A robot vacuum's brush roller is driven through a flat two-stage gearbox, and this plate is its base, carrying motor, bearing and idler. Take the roller axis as origin, x toward the motor and z outward from the housing's face: a ball bearing 8 × 16 × 5 lies at z −5 to 0, an idler gear runs from z 2.1 on a 2 mm pin at x 19.6, with a gate mark at 4.3 mm radius on its near face, and a 27.7 mm motor at x 37.2 has a 10 mm boss and M2.5 holes at y ±8. The housing takes 2.2 mm screws at (14.4, −20.7) and (−22.1, 12.1), and the gear lid also needs one at (24.7, 18.6). Peak roller torque is 0.15 N m, on a gear of 14.4 mm pitch radius; 200,000 a year.

Three axes must keep their distances under load, so one stiff moulding in glass-filled nylon carries them all. Peak torque makes about 150 / 14.4 = 10 N between idler and roller gear, and a 1.8 mm plate is enough.

The bearing sits in a 20 mm boss on the roller's side. Its seat is 16.1 mm, loose enough for a bonded ring, and a 14 mm hole through the plate leaves a shoulder behind it.

The idler's pin presses into a 1.98 mm blind hole inside a small boss. That seat is only 1.5 mm deep, so the lid must hold the pin's other end. A groove 0.5 mm deep round the boss keeps the gear's gate mark from rubbing.

Two ears have clearance holes, so their screws clamp lid and plate to the housing together. The third has a 5 mm boss that takes the lid's own screw.

CAD program (build123d, mm):

```python
"""Roller plate."""

from math import acos, atan2, cos, degrees, hypot, radians, sin, tan
from build123d import *

ADD = Mode.ADD
CUT = Mode.SUBTRACT
SIDES = (1, -1)  # either side of an axis


def step(start, length, angle):
    return start[0] + length * cos(radians(angle)), start[1] + length * sin(radians(angle))


DRAFT = 0.6  # least draft of walls, ribs and bosses
CASE_WALL = 1.8
LEAD_IN = 0.3
SMALL_ROOT = 0.5
GATE_R = 4.3
GATE_WAY = (2.6, 0.5)
BIG, SMALL, TINY = 2.9, 2.2, 2  # thread-forming screws, the first two ISO 7049
PILOT = {BIG: 2.3, SMALL: 1.75, TINY: 1.6}
CLEAR = {BIG: 3.2, SMALL: 2.5}
BOSS = {BIG: 6.4, SMALL: 5, TINY: 4.4}
BOND = 0.1
PIN_D = 2
PIN_PRESS = 0.02
PIN_Z = 0.5
COARSE_12 = (0.8, 12)
COARSE_13 = (0.8, 13)
COARSE_32 = (0.8, 32)
COARSE_36 = (0.8, 36)


def centres(a, b):
    return a[0] * (a[1] + b[1]) / 2


ROLLER_MOTOR = (27.7, 37.8, 10, 2, 2.3, 7, 16, 2.5)
BALL_688 = (8, 16, 5, 10.6)
ARM_END_R = 17.6
GEAR_Z = 2.1
ROLLER_Y = -27
ROLLER_R = 20
FRAME_Z = 14.25
ROLLER_TRAIN = [(COARSE_12, COARSE_32), (COARSE_13, COARSE_36)]  # 7.4:1
ROLLER_IDLER_X = centres(*ROLLER_TRAIN[1])
ROLLER_MOTOR_X = ROLLER_IDLER_X + centres(*ROLLER_TRAIN[0])
ROLLER_BOX_X, ROLLER_BOX_TILT = 80.5, 42
ROLLER_BOX_SCREWS = [(ROLLER_Y + s * 24.5, FRAME_Z) for s in SIDES]  # y, z on the robot's axes; ROLLER_BOX turns them into the plate's x, y


def mirrored(shape, side):
    return shape if side > 0 else [(-p[0], *p[1:]) for p in reversed(shape)]


def outline(shape, grow=0):
    """A face through corners (x, y), or wrapped round circles (x, y, r), listed anticlockwise."""
    around = list(zip(shape[-1:] + shape[:-1], shape, shape[1:] + shape[:1]))
    if len(shape[0]) == 2:
        corners = []
        for a, b, c in around:
            before, after = (Vector(q[1] - p[1], p[0] - q[0]).normalized() for p, q in ((a, b), (b, c)))
            corners.append(Vector(b) + (before + after) * (grow / (1 + before.dot(after))))
        return Face(Wire.make_polygon(corners))
    if len(shape) == 1:
        return Face(Wire(Edge.make_circle(shape[0][2] + grow, Plane(shape[0][:2]))))
    edges = []
    for a, b, c in around:
        before, after = (degrees(atan2(q[1] - p[1], q[0] - p[0]) - acos((p[2] - q[2]) / hypot(q[0] - p[0], q[1] - p[1])))
                         for p, q in ((a, b), (b, c)))
        arc = [step(b, b[2] + grow, before + k * ((after - before) % 360) / 2) for k in range(3)]
        edges += [Edge.make_three_point_arc(*arc), Edge.make_line(arc[2], step(c, c[2] + grow, after))]
    return Face(Wire(edges))


def prism(shapes, z0, z1, mode=ADD, draft=DRAFT, grow=0, on=Plane.XY, blend=0):
    """Extrudes one outline, or several, from z0 to z1; the draft narrows it toward z1, and blend rounds its edges there and its corners."""
    solids = []
    for shape in shapes if isinstance(shapes[0], list) else [shapes]:
        flipped = z1 < z0
        face = outline(mirrored(shape, -1 if flipped else 1), grow)
        solid = extrude(face, abs(z1 - z0), dir=(0, 0, 1), taper=draft, mode=Mode.PRIVATE).solid()
        if blend:
            _, *upright, far = solid.edges().group_by(Axis.Z, tol_digits=2)
            solid = solid.fillet(blend, far + upright[0] if len(shape[0]) == 2 else far)
        solids.append(on.location * Pos(0, 0, z0) * Rot(0, 180 * flipped, 0) * solid)
    add(solids, mode=mode)


def turned(profile, spots=((0, 0),), mode=ADD, on=Plane.XY, seam=90):
    """Revolves a profile of (r, z) or (r, z, corner radius) about z at each spot."""
    with BuildSketch(Plane.XZ) as section:
        with BuildLine():
            Polyline([p[:2] for p in profile], close=True)
        make_face()
        for r, z, *corner in profile:
            if corner:
                fillet(section.vertices().sort_by_distance((r, z, 0))[0], corner[0])
    solid = revolve(section.sketch, Axis.Z, mode=Mode.PRIVATE).solid()
    add([on.location * Pos(x, y) * Rot(0, 0, seam) * solid for x, y in spots], mode=mode)


def post(d, z0, z1, spots=((0, 0),), mode=ADD, draft=DRAFT, on=Plane.XY):
    """A round boss or core, d across at z0."""
    turned([(0, z0), (d / 2, z0), (d / 2 - abs(z1 - z0) * tan(radians(draft)), z1), (0, z1)], spots, mode, on)


def hole(d, z0, z1, spots=((0, 0),), on=Plane.XY):
    post(d, z0, z1, spots, CUT, 0, on)


def seat(d, mouth, end, spots=((0, 0),), on=Plane.XY, land=5):
    """A bore with a lead-in at its mouth; a wide, deep one has draft down to a straight land."""
    way, drafted = 1 if end > mouth else -1, abs(end - mouth) - land
    wide = d / 2 + drafted * tan(radians(2 * DRAFT))
    entry = [(wide + LEAD_IN, mouth), (wide, mouth + way * LEAD_IN),
             (d / 2, end - way * land)] if d > 3 and drafted > 1.5 else [(d / 2 + LEAD_IN, mouth), (d / 2, mouth + way * LEAD_IN)]
    turned([(0, mouth), *entry, (d / 2, end), (0, end)], spots, CUT, on)


def ring(inner, outer, z0, z1, spots=((0, 0),), mode=ADD, draft=DRAFT, on=Plane.XY):
    """A round wall between two radii at z0."""
    lean = abs(z1 - z0) * tan(radians(draft))
    turned([(inner, z0), (outer, z0), (outer - lean, z1), (inner + lean, z1)], spots, mode, on)


def inside_corners(builder):
    """The edges along which two faces meet in a sharp inside corner."""
    beside, corners = {}, ShapeList()
    for face in builder.faces():
        for edge in face.edges():
            beside.setdefault(edge, []).append(face)
    for edge, faces in beside.items():
        if len(faces) == 2:
            a, b = (face.normal_at(edge @ 0.5) for face in faces)
            if a.get_angle(b) > 45 and a.cross(b).dot(edge % 0.5) < 0:
                corners.append(edge)
    return corners


def cove(builder, radius, *levels, longer=0):
    """Rounds the inside corners that lie at these heights; with no height, those that are not level."""
    def level(edge):
        heights = {round((edge @ u).Z, 2) for u in (0, 0.5, 1)}
        return heights.pop() if len(heights) == 1 else None

    fillet([edge for edge in inside_corners(builder) if edge.length > longer and level(edge) in ([round(z, 2) for z in levels] or [None])], radius)


def gate_way(r, z, way, spots):
    """A groove in the face beside a gear, so that the vestige of its gate rubs on nothing."""
    ring(r - GATE_WAY[0] / 2, r + GATE_WAY[0] / 2, z, z + way * GATE_WAY[1], spots, CUT, 30)


def ear(root, tip, r):
    return [(*root[:2], r), (*tip[:2], r)]


def motor_seat(motor, z0, z1, x=0):
    hole(motor[2] + 0.1, z0, z1, [(x, 0)])
    hole(motor[7] + 0.3, z0, z1, [(x, s * motor[6] / 2) for s in SIDES])


ROLLER_BOX = Plane((ROLLER_BOX_X, ROLLER_Y, ROLLER_R), x_dir=(0, *step((0, 0), 1, ROLLER_BOX_TILT)), z_dir=(1, 0, 0))
ROLLER_PLAN = [(0, 0, ARM_END_R), (ROLLER_MOTOR_X, 0, 15)]
ROLLER_EARS = [tuple(ROLLER_BOX.to_local_coords(Vector(ROLLER_BOX_X, y, z)))[:2] for y, z in ROLLER_BOX_SCREWS] + [(ROLLER_MOTOR_X - 12.5, 18.6)]

# Carries the roller's motor and drive bearing
_, outside, width, _ = BALL_688
with BuildPart() as plate:
    prism([ROLLER_PLAN] + [ear((x if x > 10 and y > 0 else 0, 0), (x, y), 3) for x, y in ROLLER_EARS], 0, CASE_WALL, draft=0)
    post(outside + 4, 0, -width)
    cove(plate, SMALL_ROOT, 0)
    post(BOSS[SMALL], 0, -4, ROLLER_EARS[2:])
    seat(outside + BOND, -width, 0)
    hole(outside - 2, 0, CASE_WALL)
    motor_seat(ROLLER_MOTOR, 0, CASE_WALL, ROLLER_MOTOR_X)
    post(4, CASE_WALL, GEAR_Z - 0.1, [(ROLLER_IDLER_X, 0)])
    hole(PIN_D - PIN_PRESS, PIN_Z, GEAR_Z, [(ROLLER_IDLER_X, 0)])
    gate_way(GATE_R, CASE_WALL, -1, [(ROLLER_IDLER_X, 0)])
    hole(CLEAR[SMALL], 0, CASE_WALL, ROLLER_EARS[:2])
    seat(PILOT[SMALL], CASE_WALL, -4, ROLLER_EARS[2:])

result = plate.part
```
